Wire is wound by needle round each tooth of a stator. This part covers the tooth's end, guides the turns round it and keeps them off the iron. Both ends of twelve teeth need one: 240,000 a year.

Heights are in mm from the stack's end face, radii from the motor's axis:

- Tooth: 11 wide, from radius 39.6 to 52.5, at a pitch of 30°. The bore is at 38, and the iron behind the tooth runs out to 59.1.
- Slot paper, 0.25 thick, stands 2.5 high along both flanks and should hold this part sideways.
- Coil: 26 turns of 1.34 wire in up to four layers. At the rear it stands 12.4 high near the bore and 13.8 near the outside; at the front, crossing turns rise to 17.4.
- A ring board, radii 38.5 to 54, rests on the rear set, clear of the coils.
- A 2.5 needle passes between neighbours.
- Up to about 147 °C.

The turns need a round path and a wall on each side, so the part is a crown between two cheeks. It is moulded in PPS-GF40 for the heat, parted at the face that lies on the tooth.

The crown is 11 wide, flush with the tooth, and straight for 2.85, so the slot papers lap it and locate it. Above that it rounds off at R5.4 to a height of 8.25, close to the half circle that the first layer takes. It is hollow with a 1.2 wall, which avoids a thick lump that would sink. If the hollow ended at the cheeks' own faces, which lean outward at 0.7°, it would trap its core: near the roof it would be 0.08 longer at each end than at its mouth, and PPS-GF40 is too brittle to be pulled off that. So its ends lean 0.5° the other way, from 12.9 apart at the mouth to 12.8 at the roof.

The outer cheek is 14.5 high and carries the board 0.7 above the coil. The inner one is 12.5, just over the rear wire beside it. At the front, crossing turns overtop both cheeks. The inner cheek is 17 wide, which leaves 3.6 between neighbours for the needle. R0.6 at the cheeks' roots strengthens them and still clears the paper's folds.

The part in build123d (millimetres):

```python
"""Tooth insulator. A hollow crown between two cheeks, on the end of the tooth that lies on +y; the cuffs of two liners lap it and locate it."""

from math import radians, sin, tan
from build123d import *

TOOTH_W = 11
TOOTH_TIP = 39.6
FLOOR_W = 22
LINER = 0.25
CUFF = 2.5
INSULATOR_WALL, INSULATOR_CHEEK, INSULATOR_H, CROWN_R = 1.2, 1.4, 14.5, 5.4
INSULATOR_R = INSULATOR_WALL / 2  # between crown and cheeks; the liner's fold, R0.65 outside, clears it
WIRE_PITCH = 1.38
LANES = 9
SLOT_FLOOR = TOOTH_TIP + 2 * LINER + LANES * WIRE_PITCH


def rounded(before, corner, after):
    """Where a corner (x, y, radius) leaves its sides, and the middle of its arc; a sharp corner is one point."""
    at = Vector(*corner[:2])
    if len(corner) == 2:
        return [at]
    back, on = (Vector(*before[:2]) - at).normalized(), (Vector(*after[:2]) - at).normalized()
    half = radians(back.get_angle(on)) / 2
    leg, sag = corner[2] / tan(half), corner[2] / sin(half) - corner[2]
    return [at + back * leg, at + (back + on).normalized() * sag, at + on * leg]


def outline(corners, plane=Plane.XY):
    """A face through corners (x, y), or (x, y, radius) where they are rounded."""
    if sum(a[0] * b[1] - a[1] * b[0] for a, b in zip(corners, [*corners[1:], corners[0]])) < 0:
        corners = corners[::-1]
    bends = [rounded(corners[k - 1], corner, corners[(k + 1) % len(corners)]) for k, corner in enumerate(corners)]
    with BuildSketch(plane) as sketch:
        with BuildLine():
            add([Edge.make_line(bends[k - 1][-1], bend[0]) for k, bend in enumerate(bends)])
            add([Edge.make_three_point_arc(*bend) for bend in bends if len(bend) > 1])
        make_face()
    return sketch.sketch


def mirrored(side):
    """Corners of a shape that is alike on both sides of the y axis."""
    return [*side, *[(-x, *rest) for x, *rest in side[::-1]]]


CROWN_H = CUFF + LINER + TOOTH_W / 2

half, wall = TOOTH_W / 2, INSULATOR_WALL
outside, inside = [(half, 0), (half, CROWN_H, CROWN_R)], [(half - wall, 0), (half - wall, CROWN_H - wall, CROWN_R - wall)]
middle, length = (TOOTH_TIP + SLOT_FLOOR) / 2, SLOT_FLOOR - TOOTH_TIP
# The hollow's ends lean inward to its roof; the cheeks' own faces lean outward and would trap the core
with BuildPart() as core:
    extrude(outline(mirrored(inside), Plane.XZ.offset(-middle)), (length + 1) / 2, both=True)
    with BuildSketch():
        with Locations((0, middle)):
            Rectangle(TOOTH_W, length)
    extrude(amount=CROWN_H, taper=0.5, mode=Mode.INTERSECT)
    fillet([edge for edge in core.edges() if edge.center().Z > 0.1 and abs(edge.tangent_at(0).Y) < 0.5], INSULATOR_R)
with BuildPart() as insulator:
    extrude(outline(mirrored(outside), Plane.XZ.offset(-middle)), (length + 1) / 2, both=True)
    for y, width, height in ((TOOTH_TIP - INSULATOR_CHEEK / 2, 17, INSULATOR_H - 2), (SLOT_FLOOR + INSULATOR_CHEEK / 2, FLOOR_W + 1, INSULATOR_H)):
        with BuildSketch():
            with Locations((0, y)):
                RectangleRounded(width, INSULATOR_CHEEK, 0.5)
        extrude(amount=height, taper=0.7)
        fillet([edge for edge in insulator.edges(Select.NEW) if edge.center().Z > 0.1], INSULATOR_R)
    add(core.part, mode=Mode.SUBTRACT)

result = insulator.part
```
